Close the back of a robot joint's drive and cool the electronics behind it; one cap must suit every drive size, 34,000 a year. From the drive's flat end shield (z = 0, outward), a 50.46 mm pilot ring stands 3.5 mm high and carries a 50 mm round board, 1.6 mm thick, whose rim must be held down without rattling. A row of transistors, 34 by 6 mm, reaches z = 6.1 at 11 mm off centre; the cable sockets leave through the middle in a boot 20.6 mm across; and the shield has two M3 threads at x = ±20, reached through the board. The leads need M3 clip screws at the corners of a 24.8 mm square, the smallest link lets 56 mm pass, and the joint is used indoors.

The transistors' heat has to get out through this part, which rules out plastic. I turn it from 6061 as a shallow cup, 55 mm across and 12 mm deep, so it goes through the 56 mm opening.

Its rim stands on the shield, a path for the heat, and a 50.5 mm bore centres it on the pilot ring. A step inside faces the board's rim at 1.2 mm. A 1.5 mm O-ring in that gap is squeezed by 0.3 mm and holds the board down without a hard clamp.

The end wall is 2.5 mm thick and leaves 3.4 mm over the transistors, which a soft 4 mm thermal pad fills. A 21 mm hole passes the boot. Two countersunk M3 screws hold cap and board together, so one pair of screws opens everything.

The four clip threads have only those 2.5 mm of wall. That will do for holding a lead, and for nothing heavier.

The model, in CadQuery:

```python
"""Driver cap. The end shield's face lies at z = -44 here and outward is -z, so the outside of the end wall is at z = -56."""

import cadquery as cq

LENGTH = 56
CASE_BACK = 44
BOARD_Z, BOARD_D, BOARD_T = 47.5, 50, 1.6
CAP_D = 55
CAP_PILOT = 50.5
CAP_TOP = 2.5
CAP_SCREWS = [(-20, 0), (20, 0)]
PLUG_D = 21
BOARD_RING_ROOM = 1.2
BUS_ROW = 4.4
CLEARANCE = {3: 3.4, 4: 4.5, 5: 5.5, 6: 6.6}
SUNK = 0.1  # countersunk heads lie this far under the surface

CLIP_REACH = 8
CAP_CLIP = BUS_ROW + CLIP_REACH  # a driver cap has a thread at each corner of its plugs, for a clip beside an end or a flank
CAP_THREADS = [(x, y) for x in (-CAP_CLIP, CAP_CLIP) for y in (-CAP_CLIP, CAP_CLIP)]


def cap_profile():
    """The cap stands on the end shield, on a close pilot, and holds the board by an O-ring. The idler version, which is not built here, adds a spigot for a bearing."""
    top, outside = -BOARD_Z - BOARD_T - BOARD_RING_ROOM, CAP_D - 0.04
    return [
        (PLUG_D / 2, CAP_TOP - LENGTH),
        ((BOARD_D - 3) / 2, CAP_TOP - LENGTH),
        ((BOARD_D - 3) / 2, top),
        (CAP_PILOT / 2, top),
        (CAP_PILOT / 2, -CASE_BACK - 0.3),
        (CAP_PILOT / 2 + 0.3, -CASE_BACK),
        (outside / 2, -CASE_BACK),
        (outside / 2, -LENGTH + 1),
        (outside / 2 - 1, -LENGTH),
        (PLUG_D / 2 + 0.4, -LENGTH),
        (PLUG_D / 2, -LENGTH + 0.4),
    ]


result = (
    cq.Workplane("XZ")
    .polyline(cap_profile())
    .close()
    .revolve(360, (0, 0, 0), (0, 1, 0))
    .faces("<Z")
    .workplane(origin=(0, 0, -LENGTH))
    # ISO 10642 screws
    .pushPoints(CAP_SCREWS)
    .cskHole(CLEARANCE[3], 2.24 * 3 + 2 * SUNK, 90)
    .pushPoints(CAP_THREADS)
    .hole(3)
)
```
